This is the middle layer of a small racing servo's case. It must carry about 0.7 W from the motor to the outside air.

Datum: centre of the case plan, z = 0 at the lower seam.
- Mouldings below and above: 39 × 20 mm, corners R1.5, seams at z 0 and 15. Each has a seal ring 0.4 to 1.15 mm inside the edge. Each also has a locating lip 0.8 high, its outer face 1.15 inside the edge, running from the -x end to x = 2.95 with the ends turned in.
- Motor: upright 17 mm can at x = 9.45, fixed to the layer above.
- Screws: four, 2 mm, at (±17, ±7.5), 120 N each.
- Circuit board: 17.4 wide, x -18.2 to 1.5; its top face needs a stop at z = 2.1.
- Sensor: hangs 6.4 mm below the upper seam at x = -9.5, reaching 7.7 either side.

Splashes occur. 20,000 a year.

The motor and the screws all run along z, so one constant section does most of the work. I extrude it in 6063-T6, saw it over length and mill the ends to leave 15 mm. A die casting would need draft in the motor's bore and would take black anodising badly.

The bore is 17.4 mm, which leaves 0.2 mm round the can for heat paste. The lips locate this layer, with 0.05 mm of play in their rebates, so the can must not. The rebates start 1.1 mm inside the edge, which leaves a flat land for the seal rings. They are 1.0 mm deep above and 2.1 mm below, where the floor is also the board's stop.

The sensor's end is hollowed to 1.8 mm walls. The corners stay solid round 2.3 mm holes, so the clamp passes straight through. Five grooves a side, 1.5 wide and 0.4 deep, add about 300 mm² of surface. They leave 0.9 mm beside the motor and 0.7 mm beside the lower rebate.

The part in CadQuery (millimetres):

```python
"""Heat sink. Here z = 0 is the base of the whole case, so the lower seam, the brief's z = 0, lies at z = 3.6."""

import cadquery as cq

CASE_L, CASE_W, CASE_R = 39, 20, 1.5
SINK_Z = 3.6
DECK_Z = 18.6
SEAM_CHAMFER = 0.15
WALL = 1.1
SCREW_X, SCREW_Y = 17, 7.5  # case screws
SCREW_SPOTS = [(sx * SCREW_X, sy * SCREW_Y) for sx in (1, -1) for sy in (1, -1)]
FIN_GROOVES, FIN_PITCH, FIN_GROOVE_W, FIN_GROOVE_DEPTH = 5, 2.7, 1.5, 0.4
FIN_FIRST_Z = (SINK_Z + DECK_Z - (FIN_GROOVES - 1) * FIN_PITCH) / 2
SINK_WALL, SINK_POST_R, SINK_HOLE = 1.8, 2.1, 2.3  # the screws pass through solid corners
CRADLE_D, CRADLE_WALL, CRADLE_LEAD = 17.4, 1.5, 0.2  # clear of the motor; heat paste fills the gap
REBATE_X, REBATE_R, REBATE_POST_R, REBATE_TOP, REBATE_BOTTOM = 3, 1.1, 1.9, 1, 2.1  # for the lips and the board
PROFILE_R = 0.5  # least radius of the extrusion die


def centres(module, pinion_teeth, wheel_teeth):
    return module * (pinion_teeth + wheel_teeth) / 2


OUTPUT_X = -9.5
CENTRE_X = OUTPUT_X + centres(0.4, 13, 42)
MOTOR_X = CENTRE_X + centres(0.3, 10, 43)


def sink_bay(inset, post_r, corner_r, end_x, z, height):
    """The board's end of the heat sink, between its two screw posts."""
    start_x, side_y = inset - CASE_L / 2, CASE_W / 2 - inset
    post_x, post_y = post_r - SCREW_X, SCREW_Y - post_r
    half = [(start_x, post_y), (post_x, post_y), (post_x, side_y), (end_x, side_y)]
    return (
        cq.Workplane("XY", origin=(0, 0, z))
        .polyline(half + [(x, -y) for x, y in reversed(half)])
        .close()
        .extrude(height)
        .edges("|Z")
        .filter(lambda e: abs(e.Center().x - post_x) < 0.01 and abs(e.Center().y) < SCREW_Y)
        .fillet(post_r)
        .edges("|Z")
        .filter(lambda e: e.Center().x < -SCREW_X - 0.1 or abs(e.Center().y) > SCREW_Y + 0.1)
        .fillet(corner_r)
    )


def rebate(z, depth):
    return sink_bay(WALL, REBATE_POST_R, REBATE_R, REBATE_X, z, depth)


# The extrusion: the motor's cradle and the board's room, with solid corners for the screws.
height = DECK_Z - SINK_Z
motor_axis = cq.Workplane("XY", origin=(MOTOR_X, 0, SINK_Z))
board_room = (
    sink_bay(SINK_WALL, SINK_POST_R, PROFILE_R, MOTOR_X, SINK_Z, height)
    .cut(motor_axis.circle(CRADLE_D / 2 + CRADLE_WALL).extrude(height))
    .edges("|Z")
    .edges(">X")
    .fillet(PROFILE_R)
)
cradle = motor_axis.circle(CRADLE_D / 2).extrude(height)
cradle_lead = cq.Workplane(
    obj=cq.Solid.makeCone(
        CRADLE_D / 2,
        CRADLE_D / 2 + CRADLE_LEAD,
        CRADLE_LEAD,
        cq.Vector(MOTOR_X, 0, DECK_Z - CRADLE_LEAD),
        cq.Vector(0, 0, 1),
    )
)
fin_grooves = (
    cq.Workplane("XY")
    .pushPoints([(0, s * CASE_W / 2, FIN_FIRST_Z + k * FIN_PITCH) for s in (1, -1) for k in range(FIN_GROOVES)])
    .box(CASE_L + 2, 2 * FIN_GROOVE_DEPTH, FIN_GROOVE_W)
)

sink = (
    cq.Workplane("XY", origin=(0, 0, SINK_Z))
    .rect(CASE_L, CASE_W)
    .extrude(height)
    .edges("|Z")
    .fillet(CASE_R)
    .faces("|Z")
    .edges()
    .chamfer(SEAM_CHAMFER)
    .cut(board_room)
    .cut(cradle)
    .cut(cradle_lead)
    .cut(rebate(SINK_Z, REBATE_BOTTOM))
    .cut(rebate(DECK_Z, -REBATE_TOP))
    .copyWorkplane(cq.Workplane("XY", origin=(0, 0, DECK_Z)))
    .pushPoints(SCREW_SPOTS)
    .hole(SINK_HOLE)
    .cut(fin_grooves)
)

result = sink
```
